800 times a year, a plate reader's dark, heated chamber needs a cover for its top and both long sides, lowered on from above. With x from the closed end's outer face, y from the middle line and z from the floor's top, it rests at z = 34 mm on two end walls 183.6 mm wide, threaded M4 at x = 5 and 341 mm, y = ±74 mm, closes the gap beside the 4 mm floor, and carries the 3 mm pin of a door flap at x = 349 mm, z = -6 mm. On top it takes a 25 W heater foil, whose warmth it must spread evenly, a thermal cut-out with M3 screws at x = 113 and 137 mm, y = 74 mm, a detector bar with M3 screws at x = 222 mm, y = ±42 mm, which receives eight 6 mm beams 9 mm apart, and a cuvette holder with M3 screws at x = 272 and 300 mm, y = -26 mm.

Top and sides are one sheet, laser cut and bent into a U that drops over the end walls with 0.2 mm to spare on each side. Aluminium 5052-H32 spreads the heater's warmth and bends to an inside radius of one thickness, 2 mm. Black anodising keeps the chamber dark.

The sides reach 3 mm below the floor's top. They cover most of its 4 mm edge, so light from the side has no straight way in, and end 1 mm short of its underside.

At the door end the sides run on as ears with 3.3 mm holes for the flap's pin. Both bearings are thus cut in the same flat pattern, and no brackets are needed. About 2 mm of metal remains outside each hole.

Eight 7 mm holes pass the 6 mm beams and leave webs of 2 mm. The cut-out's two holes are 4.2 mm wide for clinch nuts, because an M3 thread would have only four turns in this sheet.

CAD program (OpenSCAD, mm):

```openscad
// Chamber roof.
// The closed end's outer face lies at x = 75 here, so x is 75 more than in the brief; y and z are the same.

$fn = 96;
eps = 0.01;

CLEAR_3 = 3.4;
CLEAR_4 = 4.5;
CLINCH_HOLE_3 = 4.2;

WIDTH = 580;
PIN_D = 3;
SHEET = 2;
BEND_R = 2;
FLOOR_T = 4;
CHAMBER_H = 34;
HALF = 92;
ROOF_Z = CHAMBER_H + SHEET;
END_X = 75;
DOOR_X = 411;
END_T = 10;
WALL_SCREW_Y = 74;
WALL_SCREWS = grid([END_X + END_T / 2, DOOR_X + END_T / 2], [-WALL_SCREW_Y, WALL_SCREW_Y]);
READ_X = 297;
WELL_PITCH = 9;
CHANNELS = [for (k = [0:7]) (k - 3.5) * WELL_PITCH];
BAR_SCREWS = [-42, 42];
COLLECTOR_D = 7;
CUTOUT = [200, 74];  // middle of the thermal cut-out
CUTOUT_HOLES = grid([CUTOUT[0] - 12, CUTOUT[0] + 12], [CUTOUT[1]]);
FLAP_R = 3;
FLAP_Z = -6;
FLAP_X = DOOR_X + END_T + FLAP_R;
HOLDER_AT = [365, -32];
HOLDER_SCREWS = [[-18, 6], [10, 6]];
SIDE_R = 2;  // corners of the sides

function grid(xs, ys) = [for (x = xs, y = ys) [x, y]];

module holes(d, points) {
    for (p = points) translate(p) circle(d = d);
}

module roof_holes() {
    holes(CLEAR_4, WALL_SCREWS);
    holes(COLLECTOR_D, grid([READ_X], CHANNELS));
    holes(CLINCH_HOLE_3, CUTOUT_HOLES);
    holes(CLEAR_3, grid([READ_X], BAR_SCREWS));
    translate(HOLDER_AT) holes(CLEAR_3, HOLDER_SCREWS);
}

// A side of the roof in x and z, with the ear for the flap's pin.
// It runs on above the roof, so only its lower corners are rounded there.
module roof_side() {
    end = FLAP_X + 3.6;
    low = FLAP_Z - 4;
    top = ROOF_Z + 10;
    difference() {
        offset(r = -SIDE_R) offset(delta = SIDE_R)
            offset(r = SIDE_R) offset(delta = -SIDE_R)
                polygon([
                    [END_X, 1 - FLOOR_T], [DOOR_X - 7, 1 - FLOOR_T],
                    [DOOR_X, low], [end, low], [end, -2],
                    [DOOR_X + END_T, 4], [DOOR_X + END_T, top], [END_X, top]
                ]);
        holes(PIN_D + 0.3, [[FLAP_X, FLAP_Z]]);
    }
}

// An upright outline in y and z with its two top corners rounded.
module arch(half, low, top, r) {
    hull() {
        for (s = [-1, 1]) translate([s * (half - r), top - r]) circle(r);
        translate([-half, low]) square([2 * half, 1]);
    }
}

module bent_sheet() {
    rotate([90, 0, 90]) linear_extrude(WIDTH) difference() {
        arch(HALF + SHEET, -20, ROOF_Z, BEND_R + SHEET);
        arch(HALF, -20 - eps, CHAMBER_H, BEND_R);
    }
}

difference() {
    intersection() {
        bent_sheet();
        rotate([90, 0, 0]) linear_extrude(4 * HALF, center = true) roof_side();
    }
    linear_extrude(ROOF_Z + eps) roof_holes();
}
```
